This part holds a steering gearmotor upright on a vertical leg plate. The datum is the steering axis, at the height of the gearbox flange's lower face.

The flange is 70 mm square, with 4 mm chamfers on its corners and four M5 threads from below on a 56 mm square. Under it hangs a round gearbox, 66 mm in diameter; the motor stands above. The plate's face is 36.5 mm from the axis. It has M6 threads 56 mm to each side, 16 mm above the datum. Other screw heads, 10 mm in diameter and 6 mm high, sit on the plate 52 mm to each side and 7.5 mm below the datum.

The output shaft drops into a stub that fixes its true centre, so the gearbox must be free to shift slightly before it is tightened. It reacts 36 N·m about the axis at peak and carries no vehicle weight. Eight a year, outdoors.

The flange wants a flat seat square to the plate, so I mill the part from 6061 plate rather than bend it. It is a U round the flange with a floor below.

The floor is 6 mm thick, with a 67 mm bore for the gearbox and four 5.8 mm holes. Those holes give the M5 screws 0.8 mm of play, and the pocket is 72 mm wide for the 70 mm flange. The stub can therefore centre the gearbox before the screws are tightened. The walls are 3.5 mm, and 7.5 mm corner radii let a stout cutter reach the 27 mm depth.

Two feet, 10 mm thick and 134 mm across, meet the plate. At peak torque each screw sees 36 / 0.112 = 321 N, which bends a foot over 16.5 mm: 321 × 16.5 / 450 mm³ = 12 MPa. The 3.5 mm wall that carries the foot is the weaker section: with no help from the floor it sees 321 × 18.25 / 55.1 mm³ = 106 MPa, still under half of the 240 MPa at which 6061-T6 yields. The feet start at the level of the seat, so they pass above the other screw heads.

CAD program (CadQuery, mm):

```python
"""Motor strap."""

import cadquery as cq

BOTH = (-1, 1)
RING_END = 62
GEARBOX_D = 66
FLANGE = 70
FLANGE_HOLES = 56
FLANGE_SCREWS = [(a * FLANGE_HOLES / 2, b * FLANGE_HOLES / 2) for a in BOTH for b in BOTH]
BLOCK_HEIGHT = 36.5
STEER_FACE = 818
STRAP_Z, STRAP_SCREW, STRAP_WALL, STRAP_FOOT = 896, 56, 3.5, (10, 134, 27)  # the feet: thickness, span, height
STRAP_FLOOR, STRAP_BORE, STRAP_POCKET, STRAP_HOLE = 6, GEARBOX_D + 1, FLANGE + 2, 5.8  # the gearbox's flange is screwed down on the floor
STRAP_CORNER = 7.5

inside, (foot, span, height) = STRAP_POCKET / 2, STRAP_FOOT
outside, heel = inside + STRAP_WALL, BLOCK_HEIGHT - foot
half = [(BLOCK_HEIGHT, span / 2), (heel, span / 2), (heel, outside), (-outside, outside)]
floor = cq.Workplane("XY", origin=(0, 0, -STRAP_FLOOR))

strap = (
    floor.polyline(half + [(x, -y) for x, y in half[::-1]])
    .close()
    .extrude(STRAP_FLOOR + height)
    .edges("|Z")
    .edges(cq.selectors.BoxSelector((heel - 1, -outside - 1, -STRAP_FLOOR), (heel + 1, outside + 1, height)))
    .fillet(STRAP_CORNER)
    .edges("|Z and <X")
    .fillet(3)
)

pocket = (
    cq.Workplane("XY")
    .box(inside + BLOCK_HEIGHT, 2 * inside, height, centered=(False, True, False))
    .translate((-inside, 0, 0))
    .edges("|Z and <X")
    .fillet(STRAP_CORNER)
)
strap = strap.cut(pocket)

strap = strap.cut(floor.circle(STRAP_BORE / 2).extrude(STRAP_FLOOR))
strap = strap.cut(floor.pushPoints(FLANGE_SCREWS).circle(STRAP_HOLE / 2).extrude(STRAP_FLOOR))

# the feet stand above the heads of the leg plate's screws
strap = strap.cut(
    floor.pushPoints([(BLOCK_HEIGHT / 2, s * (outside + span) / 2) for s in BOTH])
    .rect(BLOCK_HEIGHT, span - outside)
    .extrude(STRAP_FLOOR)
)

strap = strap.cut(
    cq.Workplane("YZ", origin=(heel, 0, 0))
    .pushPoints([(s * STRAP_SCREW, STRAP_Z - STEER_FACE - RING_END) for s in BOTH])
    .circle(6.6 / 2)
    .extrude(foot)
)

result = strap
```
